Please design the third-stage pinion shaft of a small greased spur gearbox that lifts a person's arm.

It runs in two flanged bushes of 5 mm bore and 5 mm length. Take the front bush's flange face as zero; the rear one's is at 25.5 mm, facing it. A 64-tooth driving wheel, bore 7 mm, is fixed on the shaft from 17 to 21 mm. The shaft drives a 48-tooth wheel, module 0.8, 20°, profile shift −0.4, whose face runs from 10 to 16 mm, on a centre distance of 24 mm. The ratio there must be 4 : 1. From 22 to 25 mm a 100-tooth wheel turns beside the shaft, and its tips pass 3.72 mm from the shaft's axis.

An overload clutch limits the shaft's torque to 1.7 N m. It turns at about 156 rpm, both ways. The year's need is 4.

A 4 : 1 ratio against 48 teeth means 12 teeth. Uncorrected, that few would be undercut, so the pinion has a shift of +0.4, which also keeps the 24 mm centres.

The tooth force is 1.7 / 0.0048 = 354 N. Over 6 mm of working face, with a form factor near 0.33, that bends the teeth with about 220 MPa. I cut them in one piece with the shaft, from 42CrMo4, turned, hobbed and hardened. Journals and wheel seat are ground afterwards.

The teeth run from 9.5 to 17 mm, overlapping their wheel, and their rear face is the shoulder for the driving wheel. Its seat is 0.03 mm over 7 mm, for a press fit. Behind it the shaft drops to 6.5 mm, so the wheel slides on freely until it reaches its seat. That also leaves 0.47 mm to the tips of the 100-tooth wheel. Journals are 4.96 mm, and the shoulders leave 0.1 mm to each bush flange.

The model, in CadQuery:

```python
"""Layshaft, along z, which runs rearward. The front bush's flange face, the brief's zero, is at z = 24."""

import math
import cadquery as cq

FRONT_FLOOR = 23
REAR_FLOOR = 50.5
STAGES = {1: (0.4, 13, 100, 0.3), 2: (0.6, 16, 64, 0.3), 3: (0.8, 12, 48, 0.4), 4: (1, 12, 56, 0.4)}
WHEEL_Z = {1: (46, 49), 2: (41, 45), 3: (34, 40), 4: (24, 33)}
PINION_Z = {1: (45.5, 50), 2: (40.1, 46), 3: (33.5, 41), 4: (24.1, 34)}
WHEEL_BORE = {1: 9, 2: 7, 3: 8, 4: 11}
PRESSURE_ANGLE, BACKLASH = 20, 0.05
PRESS = 0.03
RUNNING = 0.04
BUSH_BORE = 5
BUSH_FLANGE_T = 1
JOURNAL_D, JOURNAL_Z, END_PLAY = BUSH_BORE - RUNNING, (19, 54.5), 0.1
LEAD_IN = 0.3


def stepped(steps, start):
    """Corners of a shaft along z: (diameter, end) for each step, with a lead-in at both ends."""
    corners, z = [], start
    for d, end in steps:
        corners += [(d / 2, z), (d / 2, end)]
        z = end
    (r0, z0), (r1, z1) = corners[0], corners[-1]
    first = [(r0 - LEAD_IN, z0), (r0, z0 + LEAD_IN)]
    last = [(r1, z1 - LEAD_IN), (r1 - LEAD_IN, z1)]
    return [(0, z0), *first, *corners[1:-1], *last, (0, z1)]


def gear(stage, wheel):
    """Module, teeth, shift and the two faces of a stage's wheel or pinion."""
    module, pinion_teeth, wheel_teeth, shift = STAGES[stage]
    return (module, wheel_teeth, -shift, *WHEEL_Z[stage]) if wheel else (module, pinion_teeth, shift, *PINION_Z[stage])


def tip_d(stage, wheel):
    module, teeth, shift, *_ = gear(stage, wheel)
    return module * (teeth + 2 + 2 * shift)


def toothed(stage, wheel):
    """Involute teeth, the first one on +x."""
    module, teeth, shift, front, back = gear(stage, wheel)
    pressure, pitch_r = math.radians(PRESSURE_ANGLE), module * teeth / 2
    base, root, tip = pitch_r * math.cos(pressure), pitch_r - (1.25 - shift) * module, tip_d(stage, wheel) / 2
    half = (module * (math.pi / 2 + 2 * shift * math.tan(pressure)) - BACKLASH) / 2 / pitch_r + math.tan(pressure) - pressure

    def flank(radius, tooth, k):
        roll = math.acos(min(base / radius, 1))
        angle = 2 * math.pi * tooth / teeth + k * (half - math.tan(roll) + roll)
        return radius * math.cos(angle), radius * math.sin(angle)

    foot = max(base, root)
    middle = foot + 0.4 * (tip - foot)
    rim = cq.Workplane("XY", origin=(0, 0, front)).moveTo(*flank(root, 0, -1))
    for tooth in range(teeth):
        if tooth > 0:
            rim = rim.lineTo(*flank(root, tooth, -1))
        if root < base:
            rim = rim.lineTo(*flank(base, tooth, -1))
        rim = (
            rim.threePointArc(flank(middle, tooth, -1), flank(tip, tooth, -1))
            .lineTo(*flank(tip, tooth, 1))
            .threePointArc(flank(middle, tooth, 1), flank(foot, tooth, 1))
        )
        if root < base:
            rim = rim.lineTo(*flank(root, tooth, 1))
    return rim.close().extrude(back - front)


THRUST_Z = (FRONT_FLOOR + BUSH_FLANGE_T + END_PLAY, REAR_FLOOR - BUSH_FLANGE_T - END_PLAY)
LAY_STEPS = [(JOURNAL_D, THRUST_Z[0]), (WHEEL_BORE[2], PINION_Z[3][1]), (WHEEL_BORE[2] + PRESS, WHEEL_Z[2][1]),
             (WHEEL_BORE[2] - 0.5, THRUST_Z[1]), (JOURNAL_D, JOURNAL_Z[1])]

shaft = (
    cq.Workplane("XZ")
    .polyline(stepped(LAY_STEPS, JOURNAL_Z[0]))
    .close()
    .revolve(360, (0, 0), (0, 1))
    .union(toothed(3, False))
)

result = shaft
```
